A walking robot arm docks onto a ring near the floor of a test room. We need the plate between that ring and the floor rails. The datum is the ring's axis, with x along the rails.

- Rails: two 90 mm slotted profiles with 110 mm between them, centred at y = ±100. Each has M6 slot nuts 13 and 31.5 mm to either side of its centre.
- Ring: 200 mm across, on top, held from below by six M8 screws at radius 92 mm, 26° to each side of 60°, 180° and 300°.
- Contact board inside the ring: M3 threads at radius 27 mm in those three directions, and a 38 mm cable opening centred at x = 13.
- Two camera targets on top: M5 threads at x = ±35, y = ±115.
- Tilting moment in a brake stop: 880 N m, any direction.
- Number needed: ten a year.

The ring's screws come from below, and several of them reach over the rails, so their heads have to disappear into the plate. An M8 head is 8 mm high. I sink it 9 mm and leave 6 mm under it, which makes the plate 15 mm thick. A brake stop pulls on the worst ring screw with about 2 × 880 / (6 × 0.092) = 3.2 kN, only 13 MPa of shear round the head.

All eight grooves are used, with a screw at x = ±90 in each, sixteen in all. The worst nut then sees about 0.9 kN, well within an M6.

The plate measures 210 x 290 mm: it ends flush with the rails' outer sides, and is just longer than the ring along them. It is flat, so 6061-T6 plate cut by laser does, with threads and counterbores drilled afterwards. The edges are tumbled.

The part in CadQuery (millimetres):

```python
"""Dock plate."""

import math
import cadquery as cq

CLEAR = {2: 2.4, 2.5: 2.9, 3: 3.4, 4: 4.5, 5: 5.5, 6: 6.6, 8: 9}
HEAD_ROOM = {4: 8, 5: 10, 8: 15}  # counterbores
FACETS = (60, 180, 300)
NOSE_SCREW_R = 92
NOSE_SCREW_AT = 26
CONTACT_SCREW_R = 27
PROFILE = 90
GROOVES = (-31.5, -13, 13, 31.5)
RAIL_GAP = 110
DOCK_PLATE = (210, 290)
DOCK_T = 15
DOCK_SINK = 9
SUPPLY_HOLE = 38
SUPPLY_HOLE_X = 13


def polar(r, angle):
    return r * math.cos(math.radians(angle)), r * math.sin(math.radians(angle))


def around(r, angles):
    """Places on a circle."""
    return [polar(r, a) for a in angles]


NOSE_SCREWS = [a + s * NOSE_SCREW_AT for a in FACETS for s in (-1, 1)]
DOCK_SCREWS = [(s * (DOCK_PLATE[0] / 2 - 15), t * ((RAIL_GAP + PROFILE) / 2 + groove)) for s in (-1, 1) for t in (-1, 1) for groove in GROOVES]  # a brake stop pulls on the worst nut with 0.9 kN
MARKER_SCREWS = [(s * 35, t * 115) for s in (-1, 1) for t in (-1, 1)]


def fixture_holes(body):
    """Holes that go down through the body from its workplane."""
    return (
        body
        .pushPoints(around(NOSE_SCREW_R, NOSE_SCREWS)).hole(CLEAR[8])
        .pushPoints(around(CONTACT_SCREW_R, FACETS)).hole(3)
        .pushPoints([(SUPPLY_HOLE_X, 0)]).hole(SUPPLY_HOLE)
    )


plate = (
    cq.Workplane("XY")
    .rect(*DOCK_PLATE)
    .extrude(DOCK_T)
    .edges("|Z")
    .fillet(4)
    .faces(">Z")
    .workplane(origin=(0, 0, 0))
)
plate = fixture_holes(plate)
plate = (
    plate
    .pushPoints(DOCK_SCREWS).hole(CLEAR[6])
    .pushPoints(MARKER_SCREWS).hole(5)
    .copyWorkplane(cq.Workplane("XY"))
    .pushPoints(around(NOSE_SCREW_R, NOSE_SCREWS))
    .circle(HEAD_ROOM[8] / 2)
    .cutBlind(DOCK_SINK)
)

result = plate
```
